A wafer robot's lifting column rises out of the top of its body, in clean-room air. The body's top frame needs a cover round that column.

1. The column is 132 mm in diameter, on the body's centre, and slides and turns. The cover must not touch it. A fan draws air down through the gap, so the gap should be narrow.
2. The frame's top is flat, with M3 threads at (±118, 0) and (0, ±116) from the centre.
3. The body's side covers stand round the frame: 257.6 mm between opposite inner faces, with 39.3 mm cut off each corner at 45°. They rise 1.5 mm above the frame, and the top should finish level with them.
4. The surface is in plain view and is wiped and touched by hand. It carries no load.
5. Quantity: 200 a year.

This is a visible lid that also sets the air gap, so a flat sheet is enough. Stainless steel 304 withstands wiping without a coating that could flake. It is laser-cut, which holds the outline and the round opening in one cut, then brushed satin.

The sheet is 1.5 mm thick, which brings it level with the side covers. The outline is an octagon 257 mm across flats, 0.3 mm inside the covers on each side. Its corners have 2 mm radii.

The opening is 134 mm, so the column has 1 mm all round. Four 3.4 mm holes take the M3 screws. The upper edges of the outline and of the opening are broken 0.2 mm, because hands and wipes meet them. The screw holes stay as cut, since the heads cover them.

The model, in CadQuery:

```python
"""Top cover."""

import math
import cadquery as cq


def both_ends(points):
    """A pattern and its copy half a turn round."""
    return [*points, *((-x, -y) for x, y in points)]


M3_CLEAR = 3.4
EDGE_BREAK = 0.2  # brushed onto the cut edges of the outer sheets
BODY_W, BODY_CORNER = 260, 40
COVER_T = 1.2
TOP_COVER_T = 1.5
COVER_GAP = 0.3
TOP_SCREWS = both_ends([(118, 0), (0, 116)])
COLUMN_D = 132
COLUMN_GAP = 1


def octagon(inset, thickness):
    width = BODY_W - 2 * inset
    return (
        cq.Workplane("XY")
        .box(width, width, thickness, centered=(True, True, False))
        .edges("|Z")
        .chamfer(BODY_CORNER - inset * (2 - math.sqrt(2)))
        .edges("|Z")
        .fillet(2)
    )


cover = (
    octagon(COVER_T + COVER_GAP, TOP_COVER_T)
    .faces(">Z")
    .workplane(origin=(0, 0, TOP_COVER_T))
    .hole(COLUMN_D + 2 * COLUMN_GAP)
    .faces(">Z")
    .edges()
    .chamfer(EDGE_BREAK)
)

# Screw holes lie under their heads, and stay as cut.
cover = (
    cover.faces(">Z")
    .workplane(origin=(0, 0, TOP_COVER_T))
    .pushPoints(TOP_SCREWS)
    .hole(M3_CLEAR)
)

result = cover
```
